Each rotor of a toy drone is driven by a motor lying at right angles to it, through bevel gears. A cradle holds the lower half of the drive; this part closes it. Datum: the crossing of the two axes, x toward the motor, z toward the propeller. The cradle's joint face is z = 0.

- Motor: 8.5 x 20 mm, face at x = 8.4. It must not turn under 1.5 mN m, and sheds about 2.6 W at full thrust, in the propeller's downwash.
- Bevel wheel: 12.1 mm across, up to z = 3.81.
- Upper bush: 3 x 2.5 mm, with a 4 x 0.4 mm flange facing the wheel at z = 3.95.
- Rotor shaft 1.5 mm; the propeller's hub starts at z = 12.
- Cradle: pilot holes for 1.4 x 4 mm screws at (0, ±10) and (34, 0); a locating hole of 1.25 mm at (-9.2, 0); half saddles of 4.21 mm radius under the can at x = 11 and 25.5; an air outlet of 11.5 x 5.6 mm under the motor, from x = 12.5 to 24.
- Thrust of 0.42 N pulls at the bush; landing adds 0.9 N.
- Keep hair off gears and shaft. 200,000 a year, fitted without adjustment.

The cover does three jobs: it grips the motor, carries the upper bush and keeps hair out. I mould it in polypropylene with 0.8 mm walls, as a drum 17 mm across that runs into an arm over the motor.

Two half saddles have a radius of 4.21 mm against the can's 4.25 mm, so the screws pinch the motor and it can't turn. Ribs at both ends of the can keep it in place lengthwise. A pin at x = -9.2 finds the cradle's hole before the screws go in; with the saddles, it puts the bush over its partner.

A stem rises round the shaft to z = 11.5. Only 0.5 mm stays open below the hub, so hair has little shaft to wind round. Over the motor, a slot of 11.5 x 4 mm lets the downwash through, with 0.8 mm on each side of the can. Screw seats are 1 mm thick and leave 3 mm of thread in the cradle.

The part in CadQuery (millimetres):

```python
"""Gear cover."""

import math
import cadquery as cq

WALL = 0.8
DRAFT = 0.7
PLAY, TIGHT, LEAD_IN = 0.15, 0.08, 0.2
CLEAR_D = 1.6
WELL_D = 3.1
BOSS_R = 1.5
SEAT_T = 1
POD_R, POD_H, ARM_HALF, ARM_CORNER, COVER_L = 8.5, 5.15, 5.85, 2.2, 38.5
POD_CROWN = 0.05
COVER_CORNER = 1.9
STEM_R = 2.45
STEM_BORE = 2.6
STEM_TOP = 11.5
EAR_Y = 10
EAR_R = 1.55
ARM_SCREW_X = 34
COVER_SCREWS = [(0, -EAR_Y), (0, EAR_Y), (ARM_SCREW_X, 0)]
DOWEL_X, DOWEL_D, DOWEL_L = -9.2, 1.2, 1.4
VENTS, VENT_Y, VENT_W = [(13, 1.6), (15.5, 1.6), (18, 1.6), (22.4, 4.4), (30.3, 1.6), (33, 1.6), (35.7, 1.6)], 4.2, 1.2  # x, length
MOTOR_D = 8.5
MOTOR_L = 20
MOTOR_FACE_X = 8.4
SADDLES_X, STOP_NOTCH_R, STOP_PLAY = (11, 25.5), 3, (0.05, 0.15)  # the can's face lies on the drafted front stop, and its play is behind it
AIR_INLET = (12.5, 24, 2)
BUSH_D = 3
BUSH_L = 2.5
BUSH_FLANGE_T = 0.4
ROOM_H = POD_H - WALL
SLOPE = math.tan(math.radians(DRAFT))


def pairs(xs, y):
    return [(x, side * y) for x in xs for side in (-1, 1)]


def post(x, y, r, z0, z1, slope=SLOPE):
    """A drafted boss or core pin of radius r at z1, thicker at z0."""
    height = abs(z1 - z0)
    cone = cq.Solid.makeCone(r + height * slope, r, height, cq.Vector(x, y, z0), cq.Vector(0, 0, z1 - z0))
    return cq.Workplane(obj=cone)


def block(outline, z0, z1, taper=DRAFT):
    """An outline at z0 drawn to z1, narrowing by the taper."""
    return cq.Workplane("XY", origin=(0, 0, z0)).polyline(outline).close().extrude(z1 - z0, taper=taper)


def oblong(x0, x1, half, y=0):
    return [(x0, y - half), (x1, y - half), (x1, y + half), (x0, y + half)]


def bore(x, y, d, z0, z1, lead=LEAD_IN):
    """A hole from its mouth at z0 up to z1, with a lead-in."""
    r, depth = d / 2, z1 - z0
    return (
        cq.Workplane("XZ")
        .polyline([(0, 0), (r + LEAD_IN, 0), (r, lead), (r, depth), (0, depth)])
        .close()
        .revolve(360, (0, 0, 0), (0, 1, 0))
        .translate((x, y, z0))
    )


def pod(inset, corner, length, arm_corner=ARM_CORNER):
    """Half of a gear pod with its motor arm, standing on z = 0."""
    r, half, high = POD_R - inset, ARM_HALF - inset, POD_H - inset
    drum = post(0, 0, r - high * SLOPE, 0, high).edges(">Z").fillet(corner - inset)
    arm_high = high - POD_CROWN
    top = half - arm_high * SLOPE
    arm = (
        cq.Workplane("YZ")
        .polyline([(-half, 0), (half, 0), (top, arm_high), (-top, arm_high)])
        .close()
        .extrude(length)
        .edges("|X")
        .edges(">Z")
        .fillet(arm_corner - inset)
    )
    return drum.union(arm)


def motor_room(corner, length, arm_corner=ARM_CORNER):
    """The room in half a pod, with two saddles that grip the motor can and a stop at each of its ends."""
    stops = (MOTOR_FACE_X - WALL / 2 - STOP_PLAY[0], MOTOR_FACE_X + MOTOR_L + WALL / 2 + STOP_PLAY[1])
    room = pod(WALL, corner, length, arm_corner)
    for places, r in ((SADDLES_X, (MOTOR_D - TIGHT) / 2), (stops, STOP_NOTCH_R)):
        for x in places:
            notch = cq.Workplane("YZ", origin=(x, 0, 0)).circle(r).extrude(WALL, both=True)
            rib = block(oblong(x - WALL / 2, x + WALL / 2, ARM_HALF), 0, POD_H, -DRAFT).cut(notch)
            room = room.cut(rib)
    return room


def lugs(z0, z1):
    """The two screw ears and the dowel lug round a pod."""
    plane = cq.Workplane("XY", origin=(0, 0, z0))
    ears = plane.slot2D(2 * EAR_Y + 2 * EAR_R, 2 * EAR_R, 90).extrude(z1 - z0, taper=DRAFT)
    dowel_lug = (
        cq.Workplane("XY", origin=(DOWEL_X + 1, 0, z0))
        .slot2D(2 + 2 * BOSS_R, 2 * BOSS_R)
        .extrude(z1 - z0, taper=DRAFT)
    )
    return ears.union(dowel_lug)


def make_gear_cover():
    cover = (
        pod(0, COVER_CORNER, COVER_L + 1)
        .cut(block(oblong(COVER_L, COVER_L + 3, POD_R), 0, POD_H + 1, -DRAFT))
        .union(lugs(0, SEAT_T))
        .union(post(0, 0, STEM_R - 0.05, POD_H - 0.5, STEM_TOP))
    )
    room = (
        motor_room(COVER_CORNER, COVER_L)
        .intersect(block(oblong(-POD_R, COVER_L - WALL, POD_R), 0, POD_H))
        .cut(post(ARM_SCREW_X, 0, WELL_D / 2 + WALL, POD_H, 0))
    )
    screw_holes = cq.Workplane("XY").pushPoints(COVER_SCREWS).circle(CLEAR_D / 2).extrude(SEAT_T + 0.1)
    vents = cq.Workplane("XY", origin=(0, 0, ROOM_H - 1.5))
    for x, length in VENTS:
        vents = vents.pushPoints(pairs([x], VENT_Y)).slot2D(length, VENT_W)
    vents = (
        vents.pushPoints([(sum(AIR_INLET[:2]) / 2, 0)])
        .slot2D(AIR_INLET[1] - AIR_INLET[0], 2 * AIR_INLET[2])
        .extrude(POD_H)
    )
    return (
        cover.cut(room)
        .cut(bore(0, 0, BUSH_D - TIGHT, ROOM_H, ROOM_H + BUSH_L - BUSH_FLANGE_T + PLAY))
        .cut(post(0, 0, STEM_BORE / 2, ROOM_H, STEM_TOP))
        .cut(post(ARM_SCREW_X, 0, WELL_D / 2, POD_H, SEAT_T))
        .cut(screw_holes)
        .cut(vents)
        .union(post(DOWEL_X, 0, DOWEL_D / 2 - 0.07, 0, -DOWEL_L, 0.05))
    )


result = make_gear_cover()
```
